This part carries the three upright crank shafts under a laboratory shaker's platform; 600 are needed a year. It stands on a flat steel floor, the datum, with M6 threads at (±165, -70) and (±135, 110) mm. The shafts stand at (0, 80) and (±100, -60), each in one sealed bearing 20 x 47 x 20.6 whose top lies 29.3 mm above the floor, held by a 47 mm DIN 472 circlip. Below each bearing hangs a 24 mm washer and screw head, down to 2.3 mm above the floor. A 205 mm pulley turns round (0, 80), its rim 37.3 mm above the floor. At 400 rpm, before any counterweight, the cranks pass on 610 N of side load, turning with them, 105 mm above the floor, and about 120 N·m of tipping. The room is dry.

The three shafts must stay parallel, so one rigid piece holds all the seats. Cast iron gives thick bosses on a thinner web, and sand casting suits 600 a year. The web is 12 mm thick with a machined underside. The bosses rise to 35 mm, 2.3 mm below the pulley's rim, and have 2° of draft.

The load turns with the shaft, so it would make a loose outer ring creep. The seats are therefore bored 0.012 mm under 47 mm. Each bearing rests on a shoulder about 3.7 mm wide, and 3.85 mm of iron stays above the circlip groove. The cored hole below, at least 39 mm wide, clears washer and screw.

Tipping at floor level is 120 + 610 x 0.105 = 184 N·m. Over bolt rows 180 mm apart, that is about 510 N for each M6 bolt, which is light. Spot faces 2 mm deep seat the heads squarely. A 40 mm pad in the middle feeds the casting.

CAD program (OpenSCAD, mm):

```openscad
// Drive base.

$fn = 96;

CRANKS = [[0, 80], [-100, -60], [100, -60]];  // x and y of the shafts; the first is driven
LUGS = [[-165, -70], [165, -70], [135, 110], [-135, 110]];
BASE_OUTLINE = [[-190, -105], [190, -105], [145, 130], [-145, 130]];
WEB = 12;
BASE_H = 35;
SPOT_D = 19.05;
SPOT_DEPTH = 2;
LUG_HOLE = 6.6;
LOWER_BEARING = [20, 47, 20.6];
SEAT_FIT = 0.012;  // the seats are bored to an M7 fit
BEARING_SUNK = 5.7;
CLIP_SLOT = 1.85;
CLIP_GROOVE = 2.5;

CORNER_R = 25;
DRAFT = 2;
FILLET = 3;
ARC_STEPS = 16;
eps = 0.01;

seat = LOWER_BEARING[1];
width = LOWER_BEARING[2];

function unit(v) = v / norm(v);

// Centre of the arc that rounds corner i of a convex outline.
function arc_centre(pts, i, r) =
    let (n = len(pts),
         p = pts[i],
         u = unit(pts[(i + n - 1) % n] - p),
         v = unit(pts[(i + 1) % n] - p))
    p + (u + v) * r / abs(u[0] * v[1] - u[1] * v[0]);

// Drills down from height z; over lengthens the cutter upwards.
module drill(d, places, z, depth = 15, over = 0) {
    for (p = places)
        translate([p[0], p[1], z - depth])
            cylinder(d = d, h = depth + over);
}

// One drafted corner of the web, its top edge rounded.
module web_corner() {
    c = CORNER_R - (WEB - FILLET) * tan(DRAFT) - FILLET / cos(DRAFT);
    rotate_extrude()
        polygon(concat(
            [[0, 0], [CORNER_R, 0]],
            [for (i = [0 : ARC_STEPS])
                let (a = DRAFT + (90 - DRAFT) * i / ARC_STEPS)
                [c + FILLET * cos(a), WEB - FILLET + FILLET * sin(a)]],
            [[0, WEB]]
        ));
}

module web() {
    hull()
        for (i = [0 : len(BASE_OUTLINE) - 1])
            translate(arc_centre(BASE_OUTLINE, i, CORNER_R))
                web_corner();
}

// A drafted boss on the web, with a fillet around its foot.
module boss(r) {
    h = BASE_H - WEB;
    c = r - FILLET * tan(DRAFT) + FILLET / cos(DRAFT);
    translate([0, 0, WEB])
        rotate_extrude()
            polygon(concat(
                [[0, -1], [c, -1]],
                [for (i = [0 : ARC_STEPS])
                    let (a = 270 - (90 - DRAFT) * i / ARC_STEPS)
                    [c + FILLET * cos(a), FILLET + FILLET * sin(a)]],
                [[r - h * tan(DRAFT), h], [0, h]]
            ));
}

difference() {
    union() {
        web();
        for (p = CRANKS)
            translate(p) boss(seat / 2 + 11);
        boss(20);
    }

    for (p = CRANKS)
        translate([p[0], p[1], -eps])
            cylinder(r1 = seat / 2 - 4, r2 = seat / 2 - 2.8, h = BASE_H + 2 * eps);

    drill(seat - SEAT_FIT, CRANKS, BASE_H, BEARING_SUNK + width, over = eps);
    drill(seat + CLIP_GROOVE, CRANKS, BASE_H - BEARING_SUNK + CLIP_SLOT, CLIP_SLOT);
    drill(SPOT_D, LUGS, WEB, SPOT_DEPTH, over = eps);
    drill(LUG_HOLE, LUGS, WEB);
}
```
